- Glowing blue "eye" that shows the front of a toy quadcopter. Two per craft, 200,000 a year.
- Datum: front face of the lamp board, with the lamp on the lens axis.
- The nose has a round 5.2 mm hole on that axis. Its inner seat is 1.0 mm ahead of the board, and its outer face about 4 mm ahead.
- Fitted from behind, before the board.
- The eye should stand slightly proud of the nose, up to 5 mm from the board.
- A child must not be able to pull it out, and it gets knocked.
- The lamp should light the whole eye and not show as a point.

The board behind can do the fastening, so the lens gets a flange and no glue. The flange is 6 mm across, too wide for the 5.2 mm hole. At 0.85 mm thick it leaves 0.15 mm of play between seat and board, so the board's screw doesn't squeeze it.

I choose tinted polycarbonate, which takes knocks without cracking. A frosted cavity spreads the lamp's light.

The body is 5 mm across and 4.85 mm long, with a domed tip that reaches 5 mm from the board. A hollow 2.8 mm wide runs up from behind to 1.2 mm below the tip. It gives the lamp room and keeps the side wall to 1.1 mm, close to the flange's thickness, so the lens cools evenly. The shape is round and draws along its axis. The mould parts behind the flange, and the gate is on the flange's hidden edge.

CAD program (build123d, mm):

```python
"""Eye lens. The back of its flange lies on z = 0, 0.15 mm ahead of the lamp board's front face; the dome looks along z."""

from build123d import *

WALL = 1.0
EYE_D = 5
EYE_TIP = -36.3
EYE_FLANGE_D = 6
EYE_HOLLOW_D = 2.8
EYE_PLAY = 0.15  # between the flange and the light board
LIGHT_BOARD_Y = -31.3

length, flange, r = LIGHT_BOARD_Y - EYE_PLAY - EYE_TIP, WALL - EYE_PLAY, EYE_D / 2
with BuildPart() as lens:
    with BuildSketch(Plane.XZ):
        with BuildLine():
            Polyline((0, length - 1.2), (EYE_HOLLOW_D / 2 - 0.1, length - 1.6), (EYE_HOLLOW_D / 2, 0), (EYE_FLANGE_D / 2, 0), (EYE_FLANGE_D / 2, flange), (r, flange), (r - 0.04, length - 0.9))
            TangentArc((0, length), (r - 0.04, length - 0.9), tangent=(1, 0))
            Line((0, length), (0, length - 1.2))
        make_face()
    revolve()

result = lens.part
```
